Fixed half of a small hinge that carries the drop-down door of a sliding tray. Datum: the hinge axis. Sizes in mm.

- Fixed under a flat steel arm 1.5 thick, whose underside is 1.2 below the axis and whose end is 2.7 behind it. Two holes for 2 mm rivets lie 9 behind the axis, 17 apart.
- Pin 2.2 in diameter, 24 long between its heads.
- The door's knuckle, 10 wide, turns in the middle of the pin.
- Free height under the arm: 3, above the next unit in the rack.
- The door swings 170 degrees. People also pull the tray out by it, with up to 20 N on each hinge.
- Indoors, handled now and then.
- Number needed: 8,000 a year.

Only 3 mm is free under the arm, and the rivet heads need part of it, so the leaf is 1.2 mm DC01. Two knuckles 6.6 mm wide are curled from the same strip, one each side of the door's knuckle, with 0.4 mm of side play.

The curl's inside radius is 1.2 mm, one thickness, which the steel bends to without cracking. It gives the 2.2 mm pin 0.2 mm of play in diameter. The curl starts from the leaf's upper face, so that face lies flat on the arm with the axis at the right height.

A 20 N pull tries to open the curls: 20 × 1.8 = 36 N·mm over 13.2 mm of width is about 11 MPa. The plate is 24 mm wide and reaches 15 mm behind the axis, with 2.1 mm rivet holes. A progressive die with a curling station makes it, and it is blackened, since paint would fill the eyes.

The part in CadQuery (millimetres):

```python
"""Arm leaf."""

import math

import cadquery as cq

SIDES = (-1, 1)
HINGE_W = 24
KNUCKLE_W = 10
HINGE_HOLES = 17
HINGE_PLAY = 0.4
LEAF_T = 1.2
LEAF_R = 1
EYE_R = 1.2
LEAF_GAP = 2.7
ARM_LEAF = (15, 9, 2.1)
ARM_KNUCKLE_W = (HINGE_W - KNUCKLE_W) / 2 - HINGE_PLAY


def leaf(length, hole_y, hole_d, knuckles):
    """A hinge leaf about its pin; knuckles: (x, width)."""
    body = (
        cq.Workplane("XY", origin=(0, 0, -EYE_R))
        .moveTo(0, (length + LEAF_GAP) / 2)
        .rect(HINGE_W, length - LEAF_GAP)
        .extrude(-LEAF_T)
        .edges("|Z and >Y")
        .fillet(LEAF_R)
        .faces(">Z")
        .workplane(origin=(0, 0, 0))
        .pushPoints([(s * HINGE_HOLES / 2, hole_y) for s in SIDES])
        .hole(hole_d)
    )
    outer_r = EYE_R + LEAF_T
    c = math.sqrt(0.5)
    for x, w in knuckles:
        knuckle = (
            cq.Workplane("YZ", origin=(x - w / 2, 0, 0))
            .moveTo(LEAF_GAP, -EYE_R)
            .lineTo(0, -EYE_R)
            .threePointArc((-EYE_R * c, EYE_R * c), (EYE_R, 0))
            .lineTo(outer_r, 0)
            .threePointArc((-outer_r * c, outer_r * c), (0, -outer_r))
            .lineTo(LEAF_GAP, -outer_r)
            .close()
            .extrude(w)
        )
        body = body.union(knuckle)
    return body


result = leaf(*ARM_LEAF, [(s * (HINGE_W - ARM_KNUCKLE_W) / 2, ARM_KNUCKLE_W) for s in SIDES])
```
